- An overhead hoist grips this piece to lift a full wafer pod, with up to 220 N upward on its rim.
- Datum: lift axis and the plane where the jaws touch. x is across the pod, y towards its door.
- Jaws: 142 mm square plate, at most 8 mm thick. Below it, stay within 53 mm of the axis in x and y.
- Gripper: 45° centring cone, 54 mm across at the plate's top. V keys 5 mm deep enter the edges: right and left at y 0 and 30, front at x −30, 0 and 30, rear at x 0 and 50.
- Pod roof: four M6 blind bosses at x ±37, y ±22, faces 8 mm below datum. Screws clamp 3 mm; their 14 mm heads go in from above.
- Two handle straps end at x ±46.5, tops 15 mm below datum, and must be held down.
- Washed, dried at 70 °C. 50,000 a year.

The hoist needs a flat, stiff plate, and the screws need access through it. I injection mould it in conductive PC.

The plate is 7 mm thick, inside the 8 mm limit. It is cored from below to a 3 mm skin and edge, with four ribs each way, because a solid plate would sink and warp. The cone socket narrows from 54 to 35 mm.

Two windows, 18 x 84 mm, let the 14 mm screw heads and a driver down to 3 mm floors on the roof bosses. Each screw takes 220 / 4 = 55 N. The troughs below the plate are 68 mm long, shorter than the windows, so their ends stay open and wash water drains. They reach 49.5 mm from the axis, clear of the jaws.

A thin lip under each trough's outer wall comes down to the strap and stops it lifting.

The model, in build123d:

```python
"""Hoist flange. The plane where the jaws touch, the brief's datum, is at z = FLANGE_Z = 328 here."""

from math import radians, tan
from build123d import *

DRAFT = 0.7
SLOPE = tan(radians(DRAFT))
PLATE = 3  # skin, edge and the floors under the screw heads
RIB = 2.4
DATUM = -2  # level under the pod from which the flange's height is set; not the brief's datum
FLANGE, FLANGE_T, FLANGE_Z, FLANGE_CORNER = 142, 7, DATUM + 330, 12
CONE_D, CONE_FOOT, NOTCH = 54, 35, 5
NOTCHES = [(0, (0, 30)), (90, (-30, 0, 30)), (180, (-30, 0)), (270, (0, 50))]  # side, places along it
FLANGE_RIBS = (-58, -18, 18, 58)
WELL_X, WELL_W, WELL_L, NECK_L, SEAT_Z, SEAT_Y = 37, 18, 84, 68, 320, 22
STRAP_X = 46.5
STRAP_Z = FLANGE_Z - 15
SCREW = (6, 1, 15)
HEAD_D = 14
LOCK_H = 0.2
CUT, KEEP = Mode.SUBTRACT, Mode.INTERSECT


def both(points):
    """A half outline and its mirror image, as one loop."""
    return [*points, *[(-x, y) for x, y in reversed(points)]]


def rib(plane, outline, t=RIB):
    """A rib with that outline in the plane; it thins by the draft towards the plane's y."""
    low, high = min(y for _, y in outline), max(y for _, y in outline)
    with BuildPart() as part:
        with BuildSketch():
            Polygon(*outline, align=None)
        extrude(amount=t, both=True)
        with BuildSketch(Plane.ZY):
            Polygon(*both([(t / 2, low), (t / 2 - SLOPE * (high - low), high)]), align=None)
        extrude(amount=400, both=True, mode=KEEP)
    return part.part.moved(plane.location)


def peg(plane, d, length, draft=DRAFT):
    """A round boss or core, d across at the plane, thinning along its normal."""
    return Solid.make_cone(d / 2, d / 2 - length * tan(radians(draft)), length, plane) if draft else Solid.make_cylinder(d / 2, length, plane)


def pad(plane, w, h, r, length, draft=DRAFT):
    """The same, as a rectangle with round corners."""
    with BuildPart() as part:
        with BuildSketch(plane):
            RectangleRounded(w, h, r)
        extrude(amount=length, taper=draft)
    return part.part


def level(x, y, z, way=1):
    return Plane((x, y, z), x_dir=(1, 0, 0), z_dir=(0, 0, way))


def ridge(length):
    """The ridge under a screw's head that locks it."""
    with BuildPart() as part:
        with BuildSketch(Plane.YZ):
            Polygon((-0.6, 0), (0.6, 0), (0, -LOCK_H), align=None)
        extrude(amount=length / 2, both=True)
    return part.part


def screw_hole(face, screw=SCREW):
    """A clearance hole, with a star of notches that the head's ridge clicks into."""
    notches = [ridge(HEAD_D - 1).rotate(Axis.Z, angle) for angle in range(0, 180, 45)]
    return (peg(level(0, 0, 0, -1), screw[0] + 0.6, PLATE + 1, 0) + notches).moved(face.location)


def flange_outline(inset):
    half, points = FLANGE / 2 - inset, []
    for angle, places in NOTCHES:
        end = half - FLANGE_CORNER + inset / 2
        side = [(half, -end), *[p for c in places for p in ((half, c - NOTCH), (half - NOTCH, c), (half, c + NOTCH))], (half, end)]
        points += [Vector(p).rotate(Axis.Z, angle) for p in side]
    return points


def flange_windows():
    return [pad(level(x, 0, SEAT_Z + PLATE), WELL_W, WELL_L, 2, FLANGE_T + 8, -DRAFT) for x in (WELL_X, -WELL_X)]


top, cone = FLANGE_Z + FLANGE_T, (CONE_D - CONE_FOOT) / 2
with BuildPart() as part:
    with BuildSketch(Plane.XY.offset(FLANGE_Z)):
        Polygon(*flange_outline(0), align=None)
    extrude(amount=FLANGE_T, taper=DRAFT)
    with BuildSketch(Plane.XY.offset(FLANGE_Z)):  # cored out from below
        Polygon(*flange_outline(PLATE), align=None)
    extrude(amount=FLANGE_T - PLATE, taper=DRAFT, mode=CUT)
    for c in FLANGE_RIBS:
        span = FLANGE / 2 - 2
        add([rib(Plane(at, x_dir=along, z_dir=normal), both([(span, 0), (span, FLANGE_T - 1)])) for at, along, normal in (((0, c, top - 1), (1, 0, 0), (0, 1, 0)), ((c, 0, top - 1), (0, 1, 0), (-1, 0, 0)))])
    add(peg(level(0, 0, top - 1, -1), CONE_D + 6, cone + PLATE - 1, 45))
    for way in (1, -1):
        add(pad(level(way * WELL_X, 0, top - 1, -1), WELL_W + 2 * PLATE, WELL_L + 2 * PLATE, 4, FLANGE_T - 1))
        add(pad(level(way * WELL_X, 0, top - 1, -1), WELL_W + 2 * PLATE + 1, NECK_L, 1, top - 1 - SEAT_Z))
        add(pad(level(way * (STRAP_X + 1.5), 0, SEAT_Z + 1, -1), 2.5, NECK_L - 3, 0.5, SEAT_Z + 1 - STRAP_Z))  # holds the strap down
    add([peg(level(0, 0, top, -1), CONE_D, cone, 45), *flange_windows()], mode=CUT)
    with Locations((0, 0, SEAT_Z + PLATE)), GridLocations(2 * WELL_X, 2 * SEAT_Y, 2, 2):
        add(screw_hole(Plane.XY), mode=CUT)

result = part.part
```
